On a press-tending robot, an air cylinder pushes metal blanks into the die with 39 N, at up to 300 mm/s, and the end of its rod needs something to push with. The rod is 4 mm thick and does not turn; it ends in an M4 thread 12 mm long, which also carries a 3.2 mm lock nut. Its axis runs 9 mm above the die's flat, oily top, and a gripper stands 24 mm to one side of the axis. The blanks and the die must not be marked. Each robot has one, so 600 are needed a year.

The pad slides close over a steel die and strikes metal blanks. Phenolic laminate is softer than both, stands oil and still holds a thread. It is light, too: the block weighs about 16 g on the end of a 4 mm rod, where steel would weigh some 90 g.

It is milled as a plain block. It is 28 mm wide, which gives the blank a broad face to bear on and stays 10 mm clear of the gripper. At 17 mm high, its lower face runs 0.5 mm above the die.

The length of 24 mm holds a blind M4 thread 10 mm deep. The rod enters 8 mm, which leaves room on its thread for the lock nut, and the pushing face stays whole. Edges along the block are rounded by 0.5 mm.

CAD program (build123d, mm):

```python
"""Pusher pad. Z is the rod's axis and X points up; the rod enters at Z = 0, and the pushing face is at Z = -24."""

import math
from typing import NamedTuple
from build123d import *

PITCH = {2: 0.4, 2.5: 0.45, 3: 0.5, 4: 0.7, 5: 0.8, 6: 1}
PAD, PAD_THREAD = (17, 28, 24), 8  # high, wide, long: it sweeps the top of the die


def broken(corners):
    """A closed outline as (x, y, radius of the arc that ends there). A corner's third size is its chamfer or, if negative, its fillet."""
    points = []
    for before, here, after in zip([corners[-1], *corners], corners, [*corners[1:], corners[0]]):
        if len(here) == 2:
            points.append((*here, 0))
            continue
        at, size = Vector(here[:2]), here[2]
        back, on = (Vector(before[:2]) - at).normalized(), (Vector(after[:2]) - at).normalized()
        leg = size if size > 0 else -size / math.tan(math.radians(back.get_angle(on) / 2))
        start, end = at + back * leg, at + on * leg
        points += [(start.X, start.Y, 0), (end.X, end.Y, math.copysign(size, back.cross(on).Z) if size < 0 else 0)]
    return points


def section(corners, plane=Plane.XZ):
    """The sketch of a closed outline; for a round piece its corners are (radius, height)."""
    points = broken(corners)
    with BuildSketch(plane) as sketch:
        with BuildLine():
            for start, end in zip([points[-1], *points], points):
                if end[2]:
                    RadiusArc(start[:2], end[:2], end[2])
                else:
                    Line(start[:2], end[:2])
        make_face()
    return sketch.sketch


class Holes(NamedTuple):
    """Like holes. Each spot is a mouth and the way in. Kinds: drill, flat (a counterbore), ream, tap."""
    spots: list
    d: float
    depth: float
    kind: str = "drill"
    blind: bool = False
    sink: float = 0
    fine: float = 0

    @property
    def pitch(self):
        return self.fine or PITCH[self.d]

    @property
    def pilot(self):
        """Diameter and depth of the drilled hole."""
        d = {"tap": lambda: self.d - self.pitch, "ream": lambda: self.d - 0.2}.get(self.kind, lambda: self.d)()
        return round(d, 2), self.depth + 1.6 * self.blind


DOWN = Vector(0, 0, -1)
FOOT = (Align.CENTER, Align.CENTER, Align.MIN)


def drill(patterns):
    """Cuts the holes into the part that is being built."""
    for holes in patterns:
        with Locations(*[Plane(mouth, z_dir=way) for mouth, way in holes.spots]):
            Cylinder(holes.d / 2, holes.depth, align=FOOT, mode=Mode.SUBTRACT)
            if holes.blind:
                Cylinder(holes.pilot[0] / 2, holes.pilot[1], align=FOOT, mode=Mode.SUBTRACT)
            if holes.sink:
                Cone(holes.sink / 2, 0, holes.sink / 2, align=FOOT, mode=Mode.SUBTRACT)


def block_outline(length, width, corner=3):
    return [(x * length / 2, y * width / 2, -corner) for x, y in ((1, -1), (1, 1), (-1, 1), (-1, -1))]


def pad_outline():
    return block_outline(*PAD[:2], 0.5)


def pad_holes():
    return [Holes([(Vector(), DOWN)], 4, PAD_THREAD + 2, "tap", blind=True)]


with BuildPart() as part:
    extrude(section(pad_outline(), Plane.XY), PAD[2], dir=DOWN)
    drill(pad_holes())

result = part.part
```
